Three fork sensors tell a coating machine where its lift's ball nut is, and this part, carried by the nut's yoke, trips them. Datum is the middle between two M3 threads, one 7 mm above the other, in the yoke's side face, with the lift at zero: the forks open toward the datum, with mouths 10.5 mm and roots 19.5 mm behind it, and their beams are 29.1, 66.5 and 103.5 mm above it. The lowest must trip 0.9 mm below zero, the others at 22.5 and 59.5 mm of lift, and each limit must stay tripped through the nut's overrun of up to 2.1 mm. The forks' 5 mm gap reaches from 2.3 mm inside the yoke's face to 2.7 mm outside it, and a slide that moves separately passes 0.5 mm inside that face; 60 a year.

At zero the yoke sits lower than all three sensors, so the flag needs a stem that lifts its blade. Everything can lie in one plane against the yoke's face, so it is a flat piece of 1.52 mm stainless 304, laser cut and tumbled, with no bend to set. In that plane it also clears the slide by 0.5 mm, and has 2.3 and 1.2 mm of air in the forks.

The blade's edges do the switching. Its lower edge is 30 mm above the datum and meets the lowest beam after 0.9 mm of descent. Its upper edge is at 44 mm and meets the others at 22.5 and 59.5 mm. The 14 mm between the edges keep either limit covered through the overrun.

The blade reaches 15.5 mm back, so it enters the forks by 5 mm and stops 4 mm short of their roots. The stem is 7 mm wide, enough round the 3.4 mm screw holes, and passes 7 mm in front of the forks.

The part in build123d (millimetres):

```python
"""Lift flag. Its origin lies between its screws; the stem rises along y beside the slide, and the blade points to -x."""

from build123d import *

CLEARANCE = {3: 3.4, 4: 4.5, 5: 5.5, 6: 6.6, 8: 9}
SHEET = 1.52  # the flag's thickness
FLAG_PITCH = 7
FLAG_SIZE = (14, 19)
FLAG_EDGE = 3.5
SLIDE_Z = 125
SLIDE_L = 80
YOKE_T = 14
YOKE_Z = SLIDE_Z - SLIDE_L / 2 - YOKE_T
LIFT_FLAG_Z = YOKE_Z + YOKE_T / 2
LIFT_BLADE_Z = 115

(wide, reach), rise = FLAG_SIZE, LIFT_BLADE_Z - LIFT_FLAG_Z
with BuildPart() as flag:
    with BuildSketch() as outline:
        with Locations((0, rise / 2)):
            Rectangle(2 * FLAG_EDGE, rise + wide)
        with Locations((FLAG_EDGE, rise)):
            Rectangle(reach, wide, align=(Align.MAX, Align.CENTER))
        fillet(outline.vertices(), 1)
        with GridLocations(0, FLAG_PITCH, 1, 2):
            Circle(CLEARANCE[3] / 2, mode=Mode.SUBTRACT)
    extrude(amount=SHEET)

result = flag.part
```
